Background: a traditional wooden drawer, 430 mm long, holds up to 5 kg of linen or cutlery in a heated room where humidity goes from 35 to 65 %. This part is its floor.

- The side walls are 298 mm apart inside. Each has a groove 5 mm deep, and so has the drawer front. The grooves' width is cut to suit this part.
- The grooves' lower edges are 11 mm above the surface that the drawer runs on.
- The drawer's back stands on this part. Its rear face is 358 mm behind the inner face of the front.
- Wooden stops 8 mm high pass underneath and must not be touched.
- The part goes in from behind, once the sides are joined.
- Quantity: 120 a year.

A solid board this wide would shrink and swell by about 3 mm, so the bottom is plywood, which hardly moves and can fit closely. It measures 307.6 × 363 mm: 0.2 mm short of each side groove so that it slides in, and long enough to run from the front groove to the rear face of the back.

Only 3 mm separates it from the stops below. At 6 mm thick, with E taken as 4000 N/mm², 5 kg spread over it gives 5 × 49 × 298³ / (384 × 4000 × 6440) = 0.7 mm of sag, so it stays clear. It is a plain rectangle sawn from the sheet, with no holes, since nails go straight through it into the back.

CAD program (CadQuery, mm):

```python
"""Wing drawer bottom."""

import cadquery as cq

FIT = 0.2  # play in each side groove
WING_WIDTH = 480
WING_DEPTH = 450
PLY = 6
FRAME, STILE = 22, 78
DRAWER_GAP = 1
DRAWER_SHORT = 20
DRAWER_WALL = 12
DRAWER_GROOVE = 5
BACK_IN = 50  # the sides run on past the back, and steady the open drawer

opening = WING_WIDTH - 2 * STILE
drawer = opening - 2 * DRAWER_GAP
drawer_long = WING_DEPTH - DRAWER_SHORT

long = drawer - 2 * (DRAWER_WALL - DRAWER_GROOVE + FIT)
wide = drawer_long - BACK_IN - FRAME + DRAWER_GROOVE
thick = PLY

strip = cq.Workplane("XY").rect(long, wide).extrude(-thick)

result = strip
```
